- Connects a hydraulic ram to the plate that lifts a pallet truck's forks.
- The ram ends in a fork head: 52 mm over both ears, a 30 mm gap between them, and a 16 mm hole through both.
- The lifting plate stands in the middle of the gap, 25.4 mm thick, with a 16.5 mm hole. It rocks slightly as the forks move.
- Highest force: 11.5 kN, when the relief valve opens.
- The part must not turn in the ears, which would wear them, and it must not work its way out.
- It has to come out for service with hand tools.
- 300 a year.

Between the ears the pin is a short beam. Ear centres are 20.5 mm from the middle, and each half of the plate's force acts 6.35 mm from it: 5,750 x 14.15 = 81 N m. On 15.97 mm that gives 81,400 / 400 = 203 MPa. Mild steel would be near its yield point, so I turn the pin from 42CrMo4, then induction harden and grind it.

The first 7 mm under the head are 16.04 mm across and sit tight in one ear, so the pin stays still and the plate moves on it. The rest is 15.97 mm and slides through freely. A short seat can still be knocked out with a drift.

A 19 mm head, 3 mm thick, stops one side. On the other, a groove 1.1 mm wide and 15.2 mm across takes a standard 16 mm circlip. It begins 52.3 mm from the head, 0.3 mm beyond the ears. The end is chamfered.

The part in CadQuery (millimetres):

```python
"""Ram pin."""

import cadquery as cq

PIN_D, PIN_HEAD, PIN_PLAY, PIN_PRESS, PIN_SEAT = 16, 19, 0.03, 0.04, 7  # the pin is tight under its head, so that it stays still in the ear and the plate moves on it
RAM_HEAD_W = 52
RAM_GRIP = RAM_HEAD_W + 0.3


def turned(*profile):
    """A solid of revolution about z from its half section (radius, z)."""
    return cq.Workplane("XZ").polyline(profile).close().revolve(360, (0, 0, 0), (0, 1, 0))


def pin_head(d):
    return (0, -3), (d / 2 - 0.5, -3), (d / 2, -2.5), (d / 2, 0)


grip = RAM_GRIP

r, seat = (PIN_D - PIN_PLAY) / 2, (PIN_D + PIN_PRESS) / 2

result = turned(*pin_head(PIN_HEAD), (seat, 0), (seat, PIN_SEAT), (r, PIN_SEAT), (r, grip), (7.6, grip), (7.6, grip + 1.1), (r, grip + 1.1),
                (r, grip + 2.5), (r - 0.8, grip + 3.3), (0, grip + 3.3))
```
